This shell covers the battery and camera of a racing quadcopter, and comes off by hand at every battery change. Datum: its mouth, z = 0, on the body axis.

- The body below is 95 mm round with four flats 86 mm apart.
- Four arm fairings stand on its rounds, midway between the flats. At the mouth their leading edges are 5 mm wide at the skin and reach 51 mm from the axis.
- A lip, 91.2 mm round and 82.2 mm over flats, reaches 16 mm up inside. Behind each flat a sprung barb, 8 mm wide, sits at z = 31 and reaches 42.15 mm from the axis.
- Up to z = 63 the contents stay within 42 mm of the axis toward the rounds and within 38 mm toward the flats. From there up to z = 130 they stay within 38 mm all round.
- A camera cradle with a rim of 52 mm diameter stands at z = 161 to 170. The shell should steady it in a knock.
- The camera and its mount above that rim stay within 17 mm of the axis up to z = 185, and within 14 mm up to z = 189. The 14 mm lens stands up through the bezel.
- A glued bezel, 23 mm across with a 19.8 mm spigot 2.5 mm long, seats at z = 196.6.

At 250 km/h the air presses on it with about 10 N. Full sun. 300 a year.

The air's 10 N push the nose onto its seat, so a thin shell will do. It is ASA for the sun, 1.6 mm thick over the flats, and printed upright on its mouth.

The lower part keeps the body's section, to clear the contents. Above that an ogive closes to a 23 mm top with a 20 mm bore for the bezel's spigot. The leading edges of the arm fairings run out on the skin.

On each flat a shallow pocket takes the barb and leaves 0.8 mm of skin outside its middle and 0.7 mm at its ends, where the crowned flat falls away, so the nose clicks on and no screw shows.

Four ribs, 2.4 mm thick, end 26.3 mm from the axis. That leaves 0.3 mm round the cradle's rim: free in normal use, a stop in a knock. Their lower edges slope 15 mm in over 16.6 mm of height, so they guide the nose over the rim and print without support.

The model, in CadQuery:

```python
"""Nose shell. Its mouth lies at z = 53 here: take 53 off for heights above the mouth."""

import math
import cadquery as cq

BODY_R, FLAT, CROWN_R = 47.5, 43, 85
WALL = 1.6
COLLAR = 53  # seam under the nose shell
NOSE = [(BODY_R, 171), (46.5, 191), (42.7, 206), (36.8, 220), (28.4, 233), (20.4, 242), (11.5, 249.6)]  # radius, height
NOSE_ROOM = [(BODY_R - WALL, 171), (44.9, 190.7), (41.2, 205.4), (35.3, 219.2), (26.8, 231.4), (18, 240), (10, 247)]
NOSE_TOP, TIP_SEAT_R = NOSE[-1][1], NOSE_ROOM[-1][0]
PILOT_R, PILOT_RIB_T, PILOT_RAMP = 26, 2.4, (20, 22)  # four ribs centre the nose on the rim of the camera cradle
LIP_GAP = 0.3
TONGUE_L = 30
BARB, BARB_W, BARB_Z, BARB_HOLD, BARB_LEAD = 0.75, 8, COLLAR + 1 + TONGUE_L, 55, 20  # flank angles: the nose pulls off at about 60 N
ARM = [(41, 15, 62), (44, 11.2, 59), (47.5, 8.4, 55.5), (52, 6.9, 52.3), (58, 6.5, 49.6), (66, 6.5, 46.6), (76, 6.5, 43.5),
       (88, 6.5, 40.3), (100, 6.5, 37.7), (112, 6.5, 35.8), (120, 6.5, 35), (126, 6.55, 34.5), (131, 7, 34.3),
       (135, 8.1, 34.3), (139, 10.1, 34.9), (143, 12.7, 37), (146, 14, 39.8), (149, 14.4, 43)]
DECK_Z = 48
PLATE_T = 3
DECK_TOP = DECK_Z + PLATE_T
PLATE_H = 172
CRADLE_H = 9
CRADLE_Z = DECK_TOP + PLATE_H - CRADLE_H
QUARTERS = (0, 90, 180, 270)


def turned(body, angle):
    """The body turned about Z."""
    return body.rotate((0, 0, 0), (0, 0, 1), angle)


def ogive(profile, tangents, rest, inset):
    """A profile turned about Z, closed through the points in rest; the four flats are cut on it, set in by inset."""
    outline = cq.Workplane("XZ").spline(profile, tangents=tangents)
    for point in rest:
        outline = outline.lineTo(*point)
    body = outline.close().revolve(360, (0, 0, 0), (0, 1, 0))
    crown = cq.Workplane("XY", origin=(0, 0, -100)).moveTo(CROWN_R - FLAT, 0).circle(CROWN_R - inset).extrude(400)
    for angle in QUARTERS:
        body = body.intersect(turned(crown, angle))
    return body


def arch(rows, floor):
    """Half ellipses along X through rows (x, half width, height), kept above z = floor."""
    sections = [
        cq.Workplane(cq.Plane((x, 0, 0), (0, 0, -1), (1, 0, 0))).ellipse(height, half).val()
        for x, half, height in rows
    ]
    above = cq.Workplane("XY", origin=(0, 0, floor)).box(400, 400, 100, centered=(True, True, False))
    return cq.Workplane(obj=cq.Solid.makeLoft(sections)).intersect(above)


def ridge(points, width):
    """An outline of (x, z) points, drawn out to a width along Y."""
    return cq.Workplane("XZ").polyline(points).close().extrude(width / 2, both=True)


def barb(play, width):
    """The barb of a tongue on the flat at +X; with play, its pocket."""
    tip, rise = FLAT - WALL + BARB + play / 4, 2
    low, high = BARB_Z - 0.3 - play / 2, BARB_Z + 0.3 + 2 * play
    return ridge([(tip - rise, low - rise / math.tan(math.radians(BARB_HOLD))), (tip, low), (tip, high),
                  (tip - rise, high + rise / math.tan(math.radians(BARB_LEAD)))], width + 6 * play)


guide, (run, rise) = PILOT_R + LIP_GAP, PILOT_RAMP
room = ogive(NOSE_ROOM, [(0, 1), (-1.1, 1)], [(TIP_SEAT_R, NOSE_TOP), (0, NOSE_TOP), (0, COLLAR), (BODY_R - WALL, COLLAR)], WALL)
rib = ridge([(guide, CRADLE_Z + 1), (guide + run, CRADLE_Z + 1 - rise), (guide + run, NOSE_TOP), (guide, NOSE_TOP)], PILOT_RIB_T)
for angle in QUARTERS:
    room = room.cut(turned(rib, angle))

shell = ogive(NOSE, [(0, 1), (-1.3, 1)], [(0, NOSE_TOP), (0, COLLAR), (BODY_R, COLLAR)], 0)
arm = arch(ARM, COLLAR)
for angle in QUARTERS:  # the leading edges run out on the nose shell
    shell = shell.union(turned(arm, angle + 45))
shell = shell.cut(room)
pocket = barb(0.2, BARB_W)
for angle in QUARTERS:  # pockets for the barbs
    shell = shell.cut(turned(pocket, angle))

result = shell
```
